A belt guard on a grinding machine is open underneath, where a small pulley hangs below it, and fingers must be kept out there; 30 covers a year. From the pulley's axis, the guard's lower edge is 79 mm up and its opening runs from 176 mm left to 214 mm right. The pulley is 58 mm across, and its 1.5 mm belt climbs to a 236 mm pulley centred 55 mm left and 235 mm up. To set the belt's tension, the large pulley slides up to 20 mm left or right of there. Below, a slide lies 105 mm under the axis, and an oil block stands from 78 mm to the right, up to 65 mm under the axis. The cover meets a steel plate behind the pulley and may reach 89 mm forward from it; a separate plate closes its front.

The cover has to close a wide opening and still dip round the pulley, so I fold one strip of 2 mm DC01 into a trough with two flat wings. Four bends do it, and no seam lies under the belt.

The wings lie level with the guard's lower edge, from 175 mm left to 213 mm right, which leaves 1 mm at each side of the opening. Between them the trough goes down to 69 mm below the axis, 36 mm clear of the slide. Its right wall stands 50 to 60 mm from the axis and so passes the oil block.

The left wall slopes outward as it rises, because the belt leans that way toward the large pulley. The belt comes closest at the upper left bend, with about 14 mm to spare while the large pulley stands in the middle of its travel. Slid 20 mm left to stretch the belt, the pulley brings it nearer. A bend 108 mm left of the axis would then leave only about 2 mm, which is too little beside a running belt, so I set it at 112 mm, which leaves about 5 mm.

The foot of this wall stands 32 mm left of the axis. There the wall meets the steel plate at least 3 mm inside the plate's edge, which leaves room for the weld; with its foot at 44 mm it would come within 0.5 mm of the edge. The closing plate follows both bends.

The strip is 88 mm deep, 1 mm inside the limit. Its straight rear edge is welded to the steel plate and its front edge to the closing plate, which stiffens the thin sheet.

The model, in build123d:

```python
"""Pulley shroud.

x points right, y backward and z up. The pulley's axis runs along y at x = 0, z = 1105; the steel plate's face is at y = 1255.
"""

from math import acos, sin, tan
from build123d import *

Z = Vector(0, 0, 1)
WHEEL_GUARD_Y = (1160, 1255)
SHROUD, SHROUD_Y = [(-175, 1184), (-112, 1184), (-32, 1036), (50, 1036), (60, 1184), (213, 1184)], (1167, WHEEL_GUARD_Y[1])
SHEET = 2


def point(axis, at, level):
    """The point at a level along an axis; at is (y, z) across X, (x, z) across Y and (x, y) across Z."""
    u, v = at[:2]
    return Vector({"X": (level, u, v), "Y": (u, level, v), "Z": (u, v, level)}[axis])


def rounded_path(corners, radii, closed=True):
    """Lines and tangent arcs through the corners."""
    ends, edges = [], []
    for k, (here, r) in enumerate(zip(corners, radii)):
        if not r:
            ends.append((here, None, here))
            continue
        back, on = (corners[k - 1] - here).normalized(), (corners[(k + 1) % len(corners)] - here).normalized()
        half = acos(back.dot(on)) / 2
        ends.append((here + back * (r / tan(half)), here + (back + on).normalized() * (r / sin(half) - r), here + on * (r / tan(half))))
    for k, (first, crown, last) in enumerate(ends):
        if crown is not None:
            edges.append(Edge.make_three_point_arc(first, crown, last))
        following = ends[(k + 1) % len(ends)][0]
        if (closed or k + 1 < len(ends)) and (following - last).length > 1e-5:
            edges.append(Edge.make_line(last, following))
    return Wire(edges)


def sketch(axis, outline, level):
    """A face across an axis; each corner of the outline is (u, v) or (u, v, radius)."""
    return Face(rounded_path([point(axis, p, level) for p in outline], [p[2] if len(p) > 2 else 0 for p in outline]))


def prism(axis, outline, span, mode=Mode.ADD):
    extrude(sketch(axis, outline, min(span)), amount=abs(span[1] - span[0]), dir=point(axis, (0, 0), 1), mode=mode)


def shifted(line, by):
    """An open line of corners moved to its left; a corner's radius follows."""
    ways = [Vector(b[0] - a[0], b[1] - a[1]).normalized() for a, b in zip(line, line[1:])]
    moved = []
    for p, a, b in zip(line, [ways[0], *ways], [*ways, ways[-1]]):
        step = Z.cross(a + b) * (by / (1 + a.dot(b)))
        r = max(p[2] - by * (1 if a.cross(b).Z > 0 else -1), 0) if len(p) > 2 and p[2] else 0
        moved.append((p[0] + step.X, p[1] + step.Y, r))
    return moved


def folded(line, t, r=None):
    """The section of a bent sheet that lies to the left of a line; r is the inside radius."""
    r = r or t
    left = [(b[0] - a[0]) * (c[1] - b[1]) > (b[1] - a[1]) * (c[0] - b[0]) for a, b, c in zip(line, line[1:], line[2:])]
    face = [line[0], *[(*p, r + t if turns_left else r) for p, turns_left in zip(line[1:], left)], line[-1]]
    return face + shifted(face, t)[::-1]


with BuildPart() as shroud:  # shuts the wheel belt guard from below
    prism("Y", folded(SHROUD, SHEET), SHROUD_Y)

result = shroud.part
```
